This is the front half of a handheld fibre tester's housing; 5,000 are needed a year. With x from the centreline, y up and z backwards from the front plane, it holds a display of 121 x 76 x 5.5 mm (108 x 65 active) centred at y = 77, a loudspeaker at (56.5, 20), and twelve keys and three light pipes on a 1.2 mm silicone mat, whose board lies at z = 9 on six 2.2 mm tapping screws. The rear housing meets it at z = 12 on a rim 130 wide, from y = -23 to 132.5; over the flaps the shell runs on, 109.4 wide, to y = 139. Four M2 screws at (±43, 7) and (±56.8, 120) clamp the main board at z = 14 between the halves. Two cover flaps turn on 3 mm pins at y = 129, z = 22.5, and are laid in from behind before the halves close. A TPE guard is moulded round the shell, with ears at the top corners; its front is the plane z = 0, and the shell's own face lies at z = 1.5. A lithium battery sits inside, so UL 94 V-0 applies; the electronics need screening, and splashes reach the keys.

Everything is laid in from behind, so I make the shell a shallow tray with all its posts and ribs pointing one way. It then comes out of a two-plate mould without slides. V-0 PC-ABS meets the flame rating, and conductive lacquer on the inside does the screening.

Floor and walls are 2 mm. The window's edges slope at 25°, from 112 x 69 outside to about 110 x 67 at the floor, so they do not shade the active area. A frame round the keys stands 0.25 mm into the mat's thickness and seals on it. The key openings leave 0.3 mm all round.

The screw bosses are 6.4 mm across at the floor and have 3 mm holes for brass inserts. Two pins locate the main board before the halves close. Slim fingers rise to z = 21.8 and end in shallow cradles, where the flaps' pins lie until the rear half traps them.

The part in CadQuery (millimetres):

```python
"""Front shell."""

from math import radians, sin
import cadquery as cq

DRAFT = 1
RIB_DRAFT = 0.6
BOARD_T = 1.6
INSERT_D = 3
BOSS_D = 6
PILOT_D = 1.8
FACE_Z = 1.5
FLOOR_Z = 3.5
SPLIT_Z = 12
MAIN_Z = 14
WALL = 2.2
MAIN_TOP = MAIN_Z + BOARD_T
SHELL_X = 65
SHELL_R = 3.5
FOOT_Y = -23
SHOULDER_Y = 132.5
TOWER_X = 54.7
BAY_X = 52.3
WEB_X = (3.1, 6.1)
BROW_Y = 139
EAR_Y = 145.5
STRIP_Z = 10.3
SHELL_SCREWS = [(s * x, y) for x, y in ((43, 7), (56.8, 120)) for s in (-1, 1)]
PIVOT_Y, PIVOT_Z, PIVOT_D = 129, 22.5, 3
FLAPS = {"left": (-51.9, 2.8), "right": (6.4, 51.9)}
DISC_T = 2.3
DRUM_R = (13.3, 14.8)
FLAP_SPAN = 95
FLAP_OPEN = 116
CRADLE_W = 4.6
CRADLE_Z = PIVOT_Z - 0.7
DISPLAY = (121, 76, 5.5)
DISPLAY_Y = 77
WINDOW = (110, 67)
BOARD_PINS = [(-55.5, 33), (55.5, 33)]
BOARD_PIN_D = 2
KEY_BOARD_Z = 9
MAT = (-39.5, 39, -15, 34)
MAT_T = 1.2
START_KEY = (18, -8)
KEYS = {(22, 6.5): [START_KEY], (13, 6.5): [(x, y) for x in (9, 27) for y in (3.5, 15, 26.5)],
        (7, 7): [(-20 + x, 6 + y) for x, y in ((0, 0), (-12, 0), (12, 0), (0, -12), (0, 12))]}  # size: places
LAMPS, MAT_SCREWS, KEY_BOSS_D = [(x, 29) for x in (-30, -21, -12)], [(-4.5, -10), (-4.5, 28)], 4.8
KEY_SCREWS = [(x, y) for x in (-45, 45) for y in (-10, 30)] + MAT_SCREWS
PROP_AT = (-5, 17)
PROP_D = 3
SPEAKER_AT = (56.5, 20)


def pad(places, w, h, z0, z1, r=0, draft=DRAFT):
    """Rectangles centred on the places at z0, drawn to z1 and narrowing on the way by the draft."""
    outline = cq.Sketch().rect(w, h)
    if r:
        outline = outline.vertices().fillet(r).reset()
    return (
        cq.Workplane("XY", origin=(0, 0, z0))
        .pushPoints(places)
        .placeSketch(outline)
        .extrude(z1 - z0, taper=draft)
    )


def block(x0, x1, y0, y1, z0, z1, r=0, draft=DRAFT):
    return pad([((x0 + x1) / 2, (y0 + y1) / 2)], abs(x1 - x0), abs(y1 - y0), z0, z1, r, draft)


def post(places, d, z0, z1, draft=RIB_DRAFT):
    return (
        cq.Workplane("XY", origin=(0, 0, z0))
        .pushPoints(places)
        .circle(d / 2)
        .extrude(z1 - z0, taper=draft)
    )


def grown(box, by):
    return box[0] - by, box[1] + by, box[2] - by, box[3] + by


def both(x, y):
    return [(-x, y), (x, y)]


def about_pivot(r, x0, x1):
    """A cylinder about the flaps' axis."""
    return cq.Workplane("YZ", origin=(x0, PIVOT_Y, PIVOT_Z)).circle(r).extrude(x1 - x0)


def front_body(inset=0):
    z = FACE_Z + inset
    body = block(*grown((-SHELL_X, SHELL_X, FOOT_Y, SHOULDER_Y), -inset), SPLIT_Z, z, SHELL_R - inset)
    body = body.union(block(*grown((-TOWER_X, TOWER_X, 100, BROW_Y), -inset), SPLIT_Z, z))
    if not inset:  # fins that carry the guard's ears
        body = body.union(pad(both(60, SHOULDER_Y + 4), 2.2, 10, SPLIT_Z, z))
    return body


def flap_way():
    return block(-BAY_X, BAY_X, SHOULDER_Y, EAR_Y, SPLIT_Z, STRIP_Z - 1.3)


def make_front_shell():
    """Tray round screen and keys"""
    shell = front_body().cut(front_body(FLOOR_Z - FACE_Z))
    floor_edges = cq.selectors.BoxSelector(
        (-SHELL_X - 5, FOOT_Y - 5, FLOOR_Z - 0.1), (SHELL_X + 5, EAR_Y, FLOOR_Z + 0.1), boundingbox=True
    )
    shell = shell.edges(floor_edges).fillet(0.6)
    shell = shell.cut(flap_way())
    shell = shell.union(post(SHELL_SCREWS, BOSS_D + 0.4, FLOOR_Z, MAIN_Z))
    shell = shell.cut(post(SHELL_SCREWS, INSERT_D, MAIN_Z, FLOOR_Z))

    for s in (-1, 1):
        for y in (DISPLAY_Y - 27, DISPLAY_Y + 29):  # ribs locate display and rear shell, and carry the board
            shell = shell.union(block(s * (DISPLAY[0] / 2 + 0.2), s * (SHELL_X - 1), y - 0.8, y + 0.8,
                                      FLOOR_Z, SPLIT_Z, draft=RIB_DRAFT))
            shell = shell.union(block(s * (DISPLAY[0] / 2 + 0.4), s * (SHELL_X - WALL - 0.15), y - 0.65, y + 0.65,
                                      SPLIT_Z, MAIN_Z, draft=RIB_DRAFT))
        shell = shell.union(pad([(0, DISPLAY_Y + s * (DISPLAY[1] / 2 + 0.9))], 50, 1.4, FLOOR_Z, 8))

    # fingers cradle the flaps' pins
    fingers = both(BAY_X + 1.1, PIVOT_Y) + [(sum(WEB_X) / 2, PIVOT_Y)]
    shell = shell.union(pad(fingers, 2.4, CRADLE_W, FLOOR_Z, CRADLE_Z, draft=RIB_DRAFT))
    shell = shell.cut(about_pivot(PIVOT_D / 2 + 0.2, -TOWER_X, TOWER_X))

    stop_y = PIVOT_Y + DRUM_R[1] * sin(radians(FLAP_OPEN + FLAP_SPAN)) + 0.05
    for x0, x1 in FLAPS.values():  # walls stop the open flaps and shut their well off from the display
        shell = shell.union(block(x0 + DISC_T + 0.5, x1 - DISC_T - 0.5, stop_y - 1.4, stop_y,
                                  FLOOR_Z, STRIP_Z + 0.5, draft=RIB_DRAFT))

    # they locate the main board before the shells close
    shell = shell.union(post(BOARD_PINS, BOARD_PIN_D + 1.6, FLOOR_Z, MAIN_Z))
    shell = shell.union(post(BOARD_PINS, BOARD_PIN_D, MAIN_Z, MAIN_TOP + 2.7))

    # frame that seals on the keypad
    shell = shell.union(block(*grown(MAT, -0.1), FLOOR_Z, KEY_BOARD_Z - MAT_T + 0.25, 3))
    shell = shell.cut(block(*grown(MAT, -1.6), KEY_BOARD_Z, FLOOR_Z, 1.5))
    # webs tie it to the lower bosses
    shell = shell.union(pad(both(MAT[1] + 0.3, SHELL_SCREWS[0][1]), 2.4, 3, FLOOR_Z, KEY_BOARD_Z - MAT_T - 0.2))

    shell = shell.union(post(KEY_SCREWS, KEY_BOSS_D, FLOOR_Z, KEY_BOARD_Z))
    shell = shell.cut(post(KEY_SCREWS, PILOT_D, KEY_BOARD_Z, FLOOR_Z, 0))
    # props the main board near its socket, into which a module is pushed from behind
    shell = shell.union(post([PROP_AT], PROP_D, FLOOR_Z, MAIN_Z))

    for (w, h), places in KEYS.items():
        shell = shell.cut(pad(places, w + 0.6, h + 0.6, FACE_Z, FLOOR_Z, h / 2 - 0.2, 0))
    shell = shell.cut(post(LAMPS, 3.2, FACE_Z, FLOOR_Z, 0))
    speaker = (
        cq.Workplane("XY", origin=(*SPEAKER_AT, FACE_Z))
        .rarray(3, 3.5, 2, 3)
        .circle(1.5 / 2)
        .extrude(FLOOR_Z - FACE_Z)
    )
    shell = shell.cut(speaker)
    return shell.cut(pad([(0, DISPLAY_Y)], WINDOW[0] + 2, WINDOW[1] + 2, FACE_Z, FLOOR_Z, 2, 25))


result = make_front_shell()
```
